Two upright paddle shafts grip the pots on our nursery robot. You join them to the head block on its arm. Zero is the block's front face: mid-width, lower edge. Millimetres.

- Block face: 64 wide, 42 high. M5 threads at ±24, 10 and 29 up, whose screws also hold a cover. Dowels of 5 at ±24 and an M5 thread at 0, all 19.5 up.
- Shafts: at ±129, 73 ahead.
- Upper bearing plates: underside 38 up; M5 in the rear edge at ±123 and ±135, 42 up.
- Foot plates: M5 at ±109 and ±123, 178 down.
- Pusher shelf: M4 screws at ±116, 146 and 158 down.
- Cover: M5 screws at ±57, 21 up.

Each shaft carries 50 N, up to 210 ahead. The gripper must stay put when the cover comes off. Stay above 200 down. Outdoors, 60 a year.

All the fixings except the shafts lie in one plane, so the yoke is one aluminium plate, 6 mm thick, laser-cut and folded.

A bar 42 mm high crosses the block, and two legs, 32 mm wide, reach 186 mm down to the foot plates. The pot twists the bar on each side with 50 × 210 = 10 500 N mm: 3 × 10 500 / (42 × 6²) = 21 N/mm², which 5052 bears easily. An 18 mm radius eases the corner between bar and leg.

At each end a wing folds forward, with an inside radius of 9 mm. Its upper edge lies at 38 mm, right under the bearing plate, so the pot's weight isn't left to two screws in that plate's edge.

The cover shares the four outer screws. Two 5.1 mm dowel holes and a countersunk M5 hole in the middle therefore hold the yoke by themselves. The cover and shelf screws find threads in the plate.

The part in CadQuery (millimetres):

```python
"""Yoke. The brief's zero lies at (0, -148, 412) here; ahead is -y, up is +z and left is +x."""

import math
import cadquery as cq

YOKE_Y, YOKE_T, YOKE_TOP, YOKE_CHIN, YOKE_HALF, YOKE_LEG, YOKE_FOOT = -148, 6, 461, 412, 156, (100, 132), 226
YOKE_FRONT, YOKE_BEND = YOKE_Y - YOKE_T, 1.5 * YOKE_T
YOKE_DOWEL_HOLE = 5.1
BLOCK_TOP = 454
SHAFT_X = 129
SHAFT_Y = -221
SHAFT_PLATE_Z = 450
SHAFT_FOOT_Z = 230
PLATE_T = 8
CLEAR = {3: 3.4, 4: 4.5, 5: 5.5, 6: 6.6, 8: 9}
SUNK_R = 1.12  # radius of the seat of an ISO 10642 head, in thread diameters
SIDES = (1, -1)


def both(spots):
    """The given (x, z) points and their mirror images, left first."""
    return [(side * x, z) for side in SIDES for x, z in spots]


HEAD_SCREWS = both([(24, z) for z in (422, 441)])
YOKE_DOWELS, YOKE_FIX = both([(24, 431.5)]), (0, 431.5)
COVER_SCREWS = both([(57, 433)])
SHAFT_PLATE_SCREWS = both([(SHAFT_X + dx, SHAFT_PLATE_Z + PLATE_T / 2) for dx in (-6, 6)])
SHAFT_FOOT_SCREWS = both([(x, SHAFT_FOOT_Z + PLATE_T / 2) for x in (109, 123)])
CARRIER_SCREWS = both([(116, z) for z in (254, 266)])

edge, inner, (leg_in, leg_out), wing = YOKE_HALF - YOKE_T - YOKE_BEND, YOKE_HALF - YOKE_T, YOKE_LEG, (YOKE_CHIN + 2, SHAFT_PLATE_Z)

# Front plate with its two legs
half = [
    (leg_in, YOKE_CHIN),
    (leg_in, YOKE_FOOT),
    (leg_out, YOKE_FOOT),
    (leg_out, wing[0]),
    (edge, wing[0]),
    (edge, YOKE_TOP),
    (SHAFT_X - 22, YOKE_TOP),
    (SHAFT_X - 30, BLOCK_TOP),
]
plate = (
    cq.Workplane("XZ", origin=(0, YOKE_Y, 0))
    .polyline(half + [(-x, z) for x, z in half[::-1]])
    .close()
    .extrude(YOKE_T)
)
plate = plate.edges("|Y and <Z").fillet(3)
plate = plate.edges("|Y").filter(lambda e: e.Center().z > BLOCK_TOP - 1).fillet(2)
plate = plate.edges("|Y").filter(lambda e: abs(e.Center().z - YOKE_CHIN) < 0.1).fillet(18)
plate = (
    plate.edges("|Y")
    .filter(lambda e: abs(e.Center().z - wing[0]) < 0.1 and abs(abs(e.Center().x) - leg_out) < 0.1)
    .fillet(8)
)

# Screw and dowel holes, from the front
plate = (
    plate.copyWorkplane(cq.Workplane("XZ", origin=(0, YOKE_FRONT, 0)))
    .pushPoints(HEAD_SCREWS + SHAFT_PLATE_SCREWS + SHAFT_FOOT_SCREWS)
    .hole(CLEAR[5])
    .pushPoints(YOKE_DOWELS)
    .hole(YOKE_DOWEL_HOLE)
    .pushPoints([YOKE_FIX])
    .cskHole(CLEAR[5], 2 * SUNK_R * 5, 90)
    .pushPoints(COVER_SCREWS)
    .hole(5)
    .pushPoints(CARRIER_SCREWS)
    .hole(4)
)

# Left bend and wing
bend_y, outside, diagonal = YOKE_FRONT - YOKE_BEND, YOKE_BEND + YOKE_T, math.sqrt(0.5)
bend = (
    cq.Workplane("XY", origin=(edge, bend_y, wing[0]))
    .moveTo(0, outside)
    .threePointArc((outside * diagonal, outside * diagonal), (outside, 0))
    .lineTo(YOKE_BEND, 0)
    .threePointArc((YOKE_BEND * diagonal, YOKE_BEND * diagonal), (0, YOKE_BEND))
    .close()
    .extrude(wing[1] - wing[0])
)
cheek = (
    cq.Workplane("XY", origin=(inner, SHAFT_Y - 14, wing[0]))
    .box(YOKE_T, bend_y - (SHAFT_Y - 14), wing[1] - wing[0], centered=False)
    .edges("|X and <Y and >Z")
    .fillet(2)
    .edges("|X and <Y and <Z")
    .fillet(20)
)
left = bend.union(cheek)

result = plate.union(left).union(left.mirror("YZ"))
```
